Design the body of a small vertical air cylinder that lowers and lifts a carriage by 13 mm. Heights are from its underside, the rest from the bore axis.

- Behind: a frame face at 21 mm. M4 screws come through it 11.5 mm either side at heights 7 and 26. Two 3 mm dowels stand out 5 mm, 11.5 mm either side at 16.5. Holes of 10 mm on the centreline at 11.8 and 36 pass M5 air fittings.
- Inside: a 16 mm piston, 11 mm long, with a 1 mm bumper on top. It stops on the upper end only.
- Below: an 18 mm rod cover, 7.5 mm long, round a 6 mm rod, with a 1 mm bumper on top. Its O-ring stands 18.6 mm across before it is squeezed. It must come out for service.
- Two 9 mm wide switches, with M2.5 screws: on the front 6.75 mm right at height 11.5, and on the right side 12.5 mm forward at 41.5. The switches' middles lie 1.5 mm further right and further forward than these screws.

Room: 38 mm wide, 48 mm high. Air: 8 bar. Six a year.

Six a year means milling from 6061 bar; hard anodising gives the bore a wearing surface. The block is 32 mm wide, 38 deep and 44 high, with 8 mm of wall beside the bore.

The bore is 37 mm deep. That is 10.1 for mouth and cover, two 1 mm bumpers, the 11 mm piston, 13 of travel and 0.9 spare, so after its 13 mm the piston stops short of the lower bumper.

A DIN 472 - 19 circlip holds the cover. Its 19 mm mouth lets the 18.6 mm O-ring pass the groove untouched, and a 20 degree lead-in behind it squeezes the ring into the 18 mm seat. At 8 bar the cover pushes with 0.8 × 226 mm² = 181 N. The 1.5 mm land under the groove shears at 181/(π × 20 × 1.5) = 2 MPa.

M5 ports at the back lead through 2 mm airways to both ends of the bore. The piston's O-ring slides over the lower airway when it is fitted, and a sharp edge there can nick it, so that edge is rounded to 0.2 mm before anodising. A 10.5 mm groove, 2 mm deep, takes the front switch. Two M3 holes are tapped in the top.

The part in CadQuery (millimetres):

```python
"""Cylinder body."""

import math
import cadquery as cq

PITCH = {2.5: 0.45, 3: 0.5, 4: 0.7, 5: 0.8, 6: 1.0, 7: 1.0}  # ISO metric coarse
CORE = {2.5: 2.05, 3: 2.5, 4: 3.3, 5: 4.2, 6: 5.0, 7: 6.0}
POINT = 0.3  # height of a 118 degree drill point, in diameters
SMALL_LEAD = 0.3
COATED_SLIP = 0.07  # play of a bought pin in a hole that hard anodising then closes by 0.03
DOWEL_D = 3
LEFT, RIGHT = -1, 1
SIDES = (LEFT, RIGHT)
UP, FRONT, BACK = (0, 0, 1), (0, -1, 0), (0, 1, 0)
SLIDE_Y = -21
CYL_W = 32
CYL_FRONT = -17
CYL_H = 44
CYL_EDGE = 2.5
CYL_GROOVE_X0, CYL_GROOVE_X1, CYL_GROOVE_DEPTH = 3, 13.5, 2
CYL_TOP_HOLE_X, CYL_TOP_HOLE_Y, CYL_TOP_THREAD = 12, 2.5, 6
CYL_BORE, CYL_BORE_DEPTH, COVER_D, COVER_L = 16, 37, 18, 7.5
CLIP_BORE = 19
CLIP_GROOVE_D = 20
CLIP_GROOVE_W = 1.1
CLIP_LAND = 1.5
SEAL_LEAD_D, SEAL_LEAD_ANGLE = 18.8, 20  # behind the groove a lead-in to ISO 3601-2 squeezes the cover's O-ring into its seat
SEAL_LEAD_L = (SEAL_LEAD_D - COVER_D) / 2 / math.tan(math.radians(SEAL_LEAD_ANGLE))
COVER_AT = CLIP_LAND + CLIP_GROOVE_W
CYL_SCREW_X, CYL_SCREW_Z, CYL_DOWEL_Z, CYL_THREAD, DOWEL_DEPTH = 11.5, (7, 26), 16.5, 7.5, 6
CYL_PORT, CYL_PORT_DEPTH, CYL_PORT_Z, CYL_AIRWAY_D, CYL_AIRWAY_DEPTH = 5, 5.5, (11.8, 36), 2, 14.5  # M5 ports
CYL_AIRWAY_R = 0.2  # round of the lower airway's edge in the bore, before anodising: the piston's O-ring slides over it when fitted
SWITCH_HOLE_X = 1.5
SWITCH_SCREW = 2.5
SWITCH_THREAD = 4.6
UP_SWITCH_Z, UP_SWITCH_REACH, DOWN_SWITCH_Z, DOWN_SWITCH_REACH, DOWN_SWITCH_Y = 23, 11.5, 34, 7.5, -14
UP_SWITCH_X = (CYL_GROOVE_X0 + CYL_GROOVE_X1) / 2


def turned(profile):
    """A solid turned about z from (radius, z) points."""
    return cq.Workplane("XZ").polyline(profile).close().revolve(360, (0, 0, 0), (0, 1, 0))


def facing(tool, points, normal):
    """Copies of a tool at places on a face, with z out of the metal."""
    places = [cq.Plane(p, normal=normal).location for p in points]
    return cq.Workplane("XY").newObject([tool.val().moved(place) for place in places])


def hole(d, depth, lead=0.0):
    """A hole of full diameter to depth, with a lead-in and the drill's point."""
    mouth = [(d / 2 + lead, 0), (d / 2, -lead)] if lead else [(d / 2, 0)]
    return turned([(0, 0), *mouth, (d / 2, -depth), (0, -depth - POINT * d)])


def core_depth(size, thread):
    return thread + 2 * PITCH[size]


def tapped(size, thread):
    """A blind tapped hole over its core hole."""
    core, depth = CORE[size], core_depth(size, thread)
    return turned([
        (0, 0),
        (size / 2, 0),
        (size / 2, -thread),
        (core / 2, -thread),
        (core / 2, -depth),
        (0, -depth - POINT * core),
    ])


CYL_BACK = -SLIDE_Y
CYL_OUTLINE = [
    (CYL_EDGE - CYL_W / 2, CYL_FRONT),
    (CYL_GROOVE_X0, CYL_FRONT),
    (CYL_GROOVE_X0, CYL_FRONT + CYL_GROOVE_DEPTH),
    (CYL_GROOVE_X1, CYL_FRONT + CYL_GROOVE_DEPTH),
    (CYL_GROOVE_X1, CYL_FRONT),
    (CYL_W / 2, CYL_FRONT),
    (CYL_W / 2, CYL_BACK),
    (-CYL_W / 2, CYL_BACK),
    (-CYL_W / 2, CYL_FRONT + CYL_EDGE),
]
BORE_PROFILE = [
    (0, 0),
    (CLIP_BORE / 2 + SMALL_LEAD, 0),
    (CLIP_BORE / 2, SMALL_LEAD),
    (CLIP_BORE / 2, CLIP_LAND),
    (CLIP_GROOVE_D / 2, CLIP_LAND),
    (CLIP_GROOVE_D / 2, COVER_AT),
    (SEAL_LEAD_D / 2, COVER_AT),
    (COVER_D / 2, COVER_AT + SEAL_LEAD_L),
    (COVER_D / 2, COVER_AT + COVER_L),
    (CYL_BORE / 2 + SMALL_LEAD, COVER_AT + COVER_L),
    (CYL_BORE / 2, COVER_AT + COVER_L + SMALL_LEAD),
    (CYL_BORE / 2, CYL_BORE_DEPTH),
    (0, CYL_BORE_DEPTH),
]
CYL_TOP_HOLES = [(s * CYL_TOP_HOLE_X, CYL_TOP_HOLE_Y, CYL_H) for s in SIDES]
CYL_SCREWS = [(s * CYL_SCREW_X, CYL_BACK, z) for s in SIDES for z in CYL_SCREW_Z]
CYL_DOWELS = [(s * CYL_SCREW_X, CYL_BACK, CYL_DOWEL_Z) for s in SIDES]
CYL_PORTS = [(0, CYL_BACK, z) for z in CYL_PORT_Z]
UP_SWITCH_HOLE = (UP_SWITCH_X - SWITCH_HOLE_X, CYL_FRONT + CYL_GROOVE_DEPTH, UP_SWITCH_Z - UP_SWITCH_REACH)
DOWN_SWITCH_HOLE = (CYL_W / 2, DOWN_SWITCH_Y + SWITCH_HOLE_X, DOWN_SWITCH_Z + DOWN_SWITCH_REACH)

body = (
    cq.Workplane("XY")
    .polyline(CYL_OUTLINE)
    .close()
    .extrude(CYL_H)
    .cut(turned(BORE_PROFILE))
    .cut(facing(tapped(3, CYL_TOP_THREAD), CYL_TOP_HOLES, UP))
    .cut(facing(tapped(4, CYL_THREAD), CYL_SCREWS, BACK))
    .cut(facing(hole(DOWEL_D + COATED_SLIP, DOWEL_DEPTH, SMALL_LEAD), CYL_DOWELS, BACK))
    .cut(facing(tapped(CYL_PORT, CYL_PORT_DEPTH), CYL_PORTS, BACK))
    .cut(facing(hole(CYL_AIRWAY_D, CYL_AIRWAY_DEPTH), CYL_PORTS, BACK))
    .cut(facing(tapped(SWITCH_SCREW, SWITCH_THREAD), [UP_SWITCH_HOLE], FRONT))
    .cut(facing(tapped(SWITCH_SCREW, SWITCH_THREAD), [DOWN_SWITCH_HOLE], (1, 0, 0)))
)
# Only where the airways meet the bore are the edges free curves; the lowest is the lower airway's
body = body.edges("%BSPLINE").edges("<Z").fillet(CYL_AIRWAY_R)

result = body
```
